- 3,300 a year, for the bolted joints of an aluminium gripper frame.
- Each one lines up two plates with the hollow profile between them, while an M8 screw passes through it.
- The stack, from the lower plate's seat: 5.1 deep in that plate, 60 ± 0.3 across the profile, then 3.1 deep in the upper plate. In two places a frame, both seats are 4.1 deep.
- All seats and profile holes are 12 H7.
- The screw's 6 kN must clamp the plates onto the profile.
- It is pushed in by hand and must come out again when the frame is rebuilt.
- Dry weld shop.

The stack measures 5.1 + 60 + 3.1 = 68.2, and the same with two seats of 4.1. If the sleeve filled it, a profile at the small end of its tolerance would leave the screw clamping the sleeve, with the plates loose. I make it 67.6 long. Even a profile 0.3 under size then leaves 0.3 free, and the sleeve only locates.

The outside is 11.96, ground. That gives 0.04 to 0.06 of play in a 12 H7 hole, so it slides in and out by hand. The bore of 8.4 lets an M8 screw pass and leaves a wall of 1.78. Chamfers of 0.3 at both ends help it find four holes in a row.

At 3,300 a year it is a bar-lathe part, so I choose free-cutting steel, blackened against rust. Steel also stands repeated fitting in aluminium holes better than an aluminium sleeve would.

The model, in OpenSCAD:

```openscad
// Long sleeve.

$fn = 96;

SLEEVE_D = 11.96;
SLEEVE_BORE = 8.4;
LONG_SLEEVE_L = 67.6;
LEAD = 0.3;
eps = 0.01;

module round_bar(d, length, lead) {
    cylinder(d1 = d - 2 * lead, d2 = d, h = lead);
    translate([0, 0, lead])
        cylinder(d = d, h = length - 2 * lead);
    translate([0, 0, length - lead])
        cylinder(d1 = d, d2 = d - 2 * lead, h = lead);
}

difference() {
    round_bar(SLEEVE_D, LONG_SLEEVE_L, LEAD);
    translate([0, 0, -eps])
        cylinder(d = SLEEVE_BORE, h = LONG_SLEEVE_L + 2 * eps);
}
```
